Design a three-way valve's pressure body, 20,000 a year, outdoors, oil at 400 bar. Datum: where the port axes cross.

- Three M24 x 1.5 adapters. Shoulders seat 21 mm right and left, 20 mm in front. Spigots reach 9.3 mm in; the first 2.5 mm is a 21.7 mm neck with a 21.2 x 1.8 O-ring. Side ones continue to 13 mm, 20.5 mm across. Each takes 19 kN outward.
- A 22.1 mm ball, centred there, enters by a side port.
- A vertical stem, fitted from inside: 11.92 mm journal, and an 18 mm collar whose thrust washer bears upward at 12.5 mm with 4.5 kN. Its O-ring, 12.6 mm over when fitted, lies between 15.5 and 18.7 mm.
- A stop plate turns above, underside at 20.25 mm.
- A hardened 4 m6 x 6 stop pin, 10.5 mm left of the stem axis, its top at 22.1 mm, takes 1.4 kN sideways.

The pressure tries to part the block at mid height, where the posts between the ports are only about 9 x 8 mm. I choose toughened 42CrMo4, sawn from bar, with ports bored and tapped on a lathe and the top milled, then zinc plated.

The 22.5 mm cavity passes the ball. Each port has a plain 24.5 mm mouth that squeezes the O-ring by 22%. Its lead-in opens to 25.45 mm, wider than the fitted ring at 25.3. Threads run 12 mm deep, so the tap has room beyond the spigot. The floor is 4 mm thick at the threads, the back 6 mm.

The stem bore is 12 mm, with a 12.85 mm lead-in for its O-ring. An 18.3 mm pocket below it rings the thrust washer. The top face sits at 20 mm, 0.25 mm under the plate.

The pin's hole is blind, reamed to 3.99 mm for a press fit and 3.9 mm deep. Below its drilled floor 3.1 mm of steel remains to the oil.

CAD program (OpenSCAD, mm):

```openscad
// Body.

$fn = 96;
eps = 0.01;

AXIS_Z = 16;
BODY_L = 42;
BODY_FRONT = 20;
BODY_BACK = 18;
BODY_TOP = 20;
TUMBLED_R = 0.2;
SPIGOT_D = 24;
SPIGOT_PITCH = 1.5;
CAVITY_D = SPIGOT_D - SPIGOT_PITCH;  // the ball and the upright stem pass through it
BODY_TAP_L = 12;
GLAND_D = 24.5;  // plain mouth for the adapter's O-ring
GLAND_L = 2.5;
LEAD_L = 1.3;  // ISO 3601-2 lead-in, wider than the fitted ring
LEAD_ANGLE = 20;
LEAD = LEAD_L * tan(LEAD_ANGLE);
STEM_BORE = 12;
POCKET_D = 18.3;  // the pocket rings the thrust washer
POCKET_TOP = 12.5;
STEM_LEAD_L = 1.7;  // lead-in for the stem's O-ring
STEM_LEAD_ANGLE = 14;
STEM_LEAD = STEM_LEAD_L * tan(STEM_LEAD_ANGLE);
PIN_D = 4;
PIN_X = -10.5;
PIN_DEPTH = 3.9;
PIN_HOLE_D = PIN_D - 0.01;  // reamed; the m6 pin and the zinc each add 0.01 to the press fit
PIN_LEAD = 0.15;
PIN_DRILL_D = 3.8;
PIN_DRILL_L = PIN_DEPTH + 0.5;  // its flat floor leaves over 3 of wall to the oil

// A solid of revolution about Z from its half section, as [radius, height].
module turned(points) {
    rotate_extrude() polygon(points);
}

// A ball whose poles lie exactly at its radius.
module ball(r) {
    rotate_extrude($fn = 32)
        intersection() {
            circle(r, $fn = 32);
            translate([0, -2 * r]) square([2 * r, 4 * r]);
        }
}

module tumbled_block() {
    hull()
        for (x = [-BODY_L / 2 + TUMBLED_R, BODY_L / 2 - TUMBLED_R],
             y = [-BODY_FRONT + TUMBLED_R, BODY_BACK - TUMBLED_R],
             z = [-AXIS_Z + TUMBLED_R, BODY_TOP - TUMBLED_R])
            translate([x, y, z]) ball(TUMBLED_R);
}

module mouth() {
    turned([[0, eps], [GLAND_D / 2 + LEAD, eps], [GLAND_D / 2 + LEAD, 0],
            [GLAND_D / 2, -LEAD_L], [GLAND_D / 2, -GLAND_L],
            [SPIGOT_D / 2, -GLAND_L], [SPIGOT_D / 2, -BODY_TAP_L], [0, -BODY_TAP_L]]);
}

module stem_bore() {
    turned([[0, 0], [POCKET_D / 2, 0], [POCKET_D / 2, POCKET_TOP],
            [STEM_BORE / 2 + STEM_LEAD, POCKET_TOP],
            [STEM_BORE / 2, POCKET_TOP + STEM_LEAD_L],
            [STEM_BORE / 2, BODY_TOP + eps], [0, BODY_TOP + eps]]);
}

module pin_hole() {
    turned([[0, eps], [PIN_HOLE_D / 2 + PIN_LEAD, eps], [PIN_HOLE_D / 2 + PIN_LEAD, 0],
            [PIN_HOLE_D / 2, -PIN_LEAD], [PIN_HOLE_D / 2, -PIN_DEPTH],
            [PIN_DRILL_D / 2, -PIN_DEPTH], [PIN_DRILL_D / 2, -PIN_DRILL_L], [0, -PIN_DRILL_L]]);
}

difference() {
    tumbled_block();

    // cavity, through from side to side and in from the front
    rotate([0, 90, 0]) cylinder(d = CAVITY_D, h = BODY_L, center = true);
    rotate([90, 0, 0]) cylinder(d = CAVITY_D, h = BODY_FRONT);

    // right, left and front ports
    translate([BODY_L / 2, 0, 0]) rotate([0, 90, 0]) mouth();
    translate([-BODY_L / 2, 0, 0]) rotate([0, -90, 0]) mouth();
    translate([0, -BODY_FRONT, 0]) rotate([90, 0, 0]) mouth();

    stem_bore();
    translate([PIN_X, 0, BODY_TOP]) pin_hole();
}
```
